The red tail light of a warehouse robot lies in an upright notch at its left rear corner. This lens closes the notch.

Datum: the outboard edge of the notch's floor. s runs inboard along the floor, d outward from it, z up from the ground.
- Floor: upright, s = 0 to 27.2.
- Outboard wall: from s = 0, flaring 45 degrees from d. Inboard wall: from s = 27.2, flaring 31 degrees the other way.
- Covers below and above: seams at z = 95 and z = 221.
- LED board on the floor: 20 wide, 64 high, 1.6 thick, centred on s = 14, z = 168.
- Three 2.9 mm tapping screws (heads 5.5 x 2.4) go inward: at s = -13, z = 212 and s = 14, z = 104 along d; and through s = 33, d = 22.5, z = 212, turned 20 degrees so that its tip goes inboard.
- Keep within d = 30.
- Spread the LEDs' light. Indoor use, occasional knocks; 100 a year.

The notch widens outward, so a wedge goes straight in and seats on both flared walls. It is printed in tinted resin: 100 a year don't carry a mould.

The outer face leans outward by 9 degrees, from 4 mm over the floor at the foot to 24 at the top. There it gives the LED board height, and the upper screws enough depth to reach the flared walls. The lens runs from z = 96 to 220.5, clear of both seams.

A solid wedge would swallow the board and waste resin. It is hollow, with 2 mm walls, and open toward the floor.

Each screw passes through a 9 mm pillar. Its head sits in a 6.5 counterbore, 3 below the face, so at most 0.2 of it stands out. The upper inboard pillar is turned 20 degrees with its screw.

Three upright round ribs, 8 apart, stand 1 mm out of the inside in front of the LEDs and spread their light.

The model, in build123d:

```python
"""Left tail lens.

Drawn in the robot's place: x points forward, y to the left and z up; the origin lies on the ground between the drive wheels.
VEE is the notch's floor, FIN_FACE its outboard wall and BUMPER_SIDE its inboard wall. The brief's s and d start at NOTCH: s runs toward KEEL, d along VEE's z.
"""

import math
from functools import cache
from build123d import *

FAR = 500
BAND_Z = 95
EAVE_Z = 221
SEAM = 0.5
TAIL_X = -418
BUMPER_KNEE, BUMPER_ROOT = (-415.5, 189), (-369, 201)
KEEL = (TAIL_X, 36)
NOTCH = (-361, 227)
FIN = (-381, 264)
TAIL_LENS_FOOT, TAIL_LENS_LEAN, TAIL_LENS_WALL = 4, 9, 2
FLUTE_R, FLUTE_DEPTH, FLUTE_PITCH = 6, 1, 8  # ribs inside the lens: diameter, height, pitch
BOSS_D = 9
TAIL_SCREWS = [(-33, 212, 20), (13, 212, 0), (-14, 104, 0)]  # -s, z, degrees by which the head's end is turned outboard
TAIL_BOARD_AT = (-14, 168)  # -s, z


def sin(degrees):
    return math.sin(math.radians(degrees))


def cos(degrees):
    return math.cos(math.radians(degrees))


def facet(a, b, z=0, lean=0):
    """The plane through the level edge a-b at height z, leaning in by `lean`. Its y points up, its z outward."""
    along = (Vector(*b) - Vector(*a)).normalized()
    return Plane((*a, z), x_dir=along, z_dir=(along.Y * cos(lean), -along.X * cos(lean), sin(lean)))


def moved(plane, u=0, v=0, w=0):
    """The plane shifted along its own axes."""
    return Plane(plane.from_local_coords((u, v, w)), x_dir=plane.x_dir, z_dir=plane.z_dir)


def pierce(plane, point, way):
    """Where the line through `point` meets the plane."""
    point, way = Vector(point), Vector(way)
    return point + way * ((plane.origin - point).dot(plane.z_dir) / way.dot(plane.z_dir))


def reverse(plane):
    return Plane(plane.origin, x_dir=plane.x_dir, z_dir=-plane.z_dir)


def rods(planes, d, start, end):
    """A round bar on the axis of each plane, to be added or cut away."""
    return [Solid.make_cylinder(d / 2, end - start, plane.offset(start)) for plane in planes]


def faceted(planes, wall=0):
    """A block cut down to what lies `wall` behind all the planes."""
    with BuildPart() as part:
        Box(3 * FAR, 3 * FAR, 3 * FAR)
        for plane in planes:
            split(bisect_by=plane.offset(-wall), keep=Keep.BOTTOM)
    return part.part


BUMPER_SIDE = facet(BUMPER_ROOT, BUMPER_KNEE)
VEE, FIN_FACE = facet(NOTCH, KEEL), facet(FIN, NOTCH)


def aimed(at, yaw, tilt):
    """A plane at a point, its z turned from +x by yaw and up by tilt."""
    return Plane(at, x_dir=(-sin(yaw), cos(yaw), 0), z_dir=(cos(yaw) * cos(tilt), sin(yaw) * cos(tilt), sin(tilt)))


def heading(plane):
    return math.degrees(math.atan2(plane.z_dir.Y, plane.z_dir.X))


TAIL_LENS_FACE = Plane(moved(VEE, 0, BAND_Z, TAIL_LENS_FOOT).origin, x_dir=VEE.x_dir, z_dir=VEE.z_dir * cos(TAIL_LENS_LEAN) - Vector(0, 0, sin(TAIL_LENS_LEAN)))
TAIL_SCREW_PLACES = [aimed(pierce(TAIL_LENS_FACE, moved(VEE, -u, z).origin, VEE.z_dir), heading(VEE) - turn, 0) for u, z, turn in TAIL_SCREWS]
TAIL_SCREW_SEATS = [place.offset(-3) for place in TAIL_SCREW_PLACES]


@cache
def make_left_tail_lens():
    """A hollow wedge that fills the notch between the bumper and the fin."""
    planes = [TAIL_LENS_FACE, *(reverse(plane) for plane in (BUMPER_SIDE, FIN_FACE, Plane.XY.offset(BAND_Z + 1))), Plane.XY.offset(EAVE_Z - SEAM)]
    with BuildPart() as part:
        add(faceted([*planes, reverse(VEE)]))
        add(faceted([*planes, reverse(VEE).offset(10)], TAIL_LENS_WALL), mode=Mode.SUBTRACT)
        add(rods(TAIL_SCREW_SEATS, BOSS_D, -30, 9))
        ribs = [moved(TAIL_LENS_FACE, k * FLUTE_PITCH - TAIL_BOARD_AT[0], 0, FLUTE_R / 2 - TAIL_LENS_WALL - FLUTE_DEPTH) for k in (-1, 0, 1)]
        add(rods([Plane(rib.origin, z_dir=rib.y_dir) for rib in ribs], FLUTE_R, 20, 108))
        add(faceted([*planes, reverse(VEE)]), mode=Mode.INTERSECT)
        add(rods(TAIL_SCREW_SEATS, 3.2, -30, 0) + rods(TAIL_SCREW_SEATS, 6.5, 0, 9), mode=Mode.SUBTRACT)
    return part.part


result = make_left_tail_lens()
```
